A robot's camera head turns 170 degrees each way about a fixed, hollow, upright shaft. Design the shaft. Datum: its seat on the foot below, Z up.

1. Foot: 20 mm bore, 6 mm deep, with four M4 screws from below on a 15.5 mm radius.
2. The head's housing begins at Z 9. Its lip seal, for a 24 mm shaft, lies at Z 12 to 16.
3. Two ball bearings, 20 x 32 x 7 mm, lie at Z 16 to 23 and 27 to 34. The head must not lift off, and the bearings need a light preload.
4. A gear hub of 20 mm bore begins at Z 36.6. It is fixed by an M4 set screw at Z 49.5, which seen from above lies midway between two of the foot's screws, and passes up to 4.5 N m.
5. A slip ring, 12.5 mm in diameter and 26 mm long, goes into the shaft from below; its leads leave at the top. Its flange, 19.5 x 1.5 mm, is bonded under the shaft's lower end and closes the bore.
6. Axial load: up to 540 N. Splashes (IP55). 150 a year.

I turn the shaft from stainless steel 303: the seal runs on bare metal in a damp place, and this grade cuts cleanly. Bearing seats and bore are made in one chucking, so they share an axis.

From below come a 5 mm pilot, a collar of 40 x 8 mm with four M4 threads, and a 24 mm land for the seal. The land ends at Z 16 as the shoulder for the lower bearing. Above it the journal is 19.992 mm, a sliding fit, so that a wave washer can preload both bearings. A circlip groove with its upper edge at Z 36.6 holds washer and head down.

The 13 mm bore takes the slip ring with 0.5 mm to spare. At 4.5 N m the tube's torsion is only about 4.3 MPa, at the circlip's groove. The set screw sees more, 4.5/0.009 = 500 N, so it bears on a flat 1 mm deep instead of the round shaft. Only the collar is visible, and it is painted.

The part in OpenSCAD (millimetres):

```openscad
// Neck. The fixed, hollow pan shaft, with the slip ring in its foot; only its dark collar shows.
//
// Drawn about the crossing of the pan and tilt axes: the brief's datum, the seat on the foot, is at Z -72 here.

$fn = 96;
eps = 0.01;

function polar(radius, degrees) = [radius * cos(degrees), radius * sin(degrees)];

// DIN 471 20; a wave washer as fitted
CIRCLIP_T = 1.2;
CIRCLIP_GROOVE = [19, 1.3];
WAVE_H = 1.4;
TILT_Z = 1253;
SHELF_Z = [1112, 1144];
PEDESTAL_H = 37;
NECK_Z = SHELF_Z[1] + PEDESTAL_H - TILT_Z;
NECK_D = 40;
NECK_H = 8;
NECK_HOLES = [for (a = [45, 135, 225, 315]) polar(15.5, a)];
SHAFT_D = 20;
SHAFT_BORE = 13;
SEAL_D = 24;
YOKE_Z = [-60, 45];
YOKE_FLOOR = -52;
SEAT_DEPTH = 11;
PAN_SPACER = 4;
GEAR_W = 8;
WORM_H = 22;
GEAR_HUB_H = 7;
NECK_PILOT = 5;

// DIN 471, in a shaft of this radius that is drawn upward, under this height.
function circlip_groove(r, top, groove = CIRCLIP_GROOVE) =
    let (d = groove[0], width = groove[1])
    [[r, top - width], [d / 2, top - width], [d / 2, top], [r, top]];

FLAT_Y = 1 - SHAFT_D / 2;                 // set screws bear on flats 1 mm deep
PAN_GEAR_Z = YOKE_FLOOR + WORM_H;
PAN_CLIP_Z = YOKE_Z[0] + SEAT_DEPTH + PAN_SPACER + 7 + WAVE_H;        // a circlip on the neck holds the head down, and preloads its bearings through a wave washer

// The cut down to the face that a set screw bears on, drawn wider than the shaft.
module shaft_flat(start, end, depth = 2) {
    translate([-14, FLAT_Y - depth, start])
        cube([28, depth, end - start]);
}

module neck_flat() {
    shaft_flat(PAN_GEAR_Z + GEAR_W / 2, PAN_GEAR_Z + GEAR_W / 2 + GEAR_HUB_H + 6);
}

r = SHAFT_D / 2;
bore = SHAFT_BORE / 2;
collar = NECK_Z + NECK_H;
foot = NECK_Z - NECK_PILOT;
shoulder = YOKE_Z[0] + 4;
top = PAN_GEAR_Z + GEAR_W / 2 + GEAR_HUB_H;
journal = r - 0.004;                      // h5

module neck() {
    difference() {
        rotate_extrude()
            polygon([
                [bore + 0.5, foot], [r - 0.52, foot], [r - 0.02, foot + 0.5], [r - 0.02, NECK_Z], [NECK_D / 2, NECK_Z],
                [NECK_D / 2, collar - 0.5],
                [NECK_D / 2 - 0.5, collar], [SEAL_D / 2, collar], [SEAL_D / 2, shoulder - 0.5], [SEAL_D / 2 - 0.5, shoulder],
                [journal, shoulder], each circlip_groove(journal, PAN_CLIP_Z + CIRCLIP_T),
                [journal, top - 0.5], [journal - 0.5, top], [bore + 1, top], [bore, top - 1], [bore, foot + 0.5]
            ]);
        for (p = NECK_HOLES)
            translate([p[0], p[1], NECK_Z - eps])
                cylinder(d = 4, h = NECK_H + 2 * eps);
        neck_flat();
    }
}

neck();
```
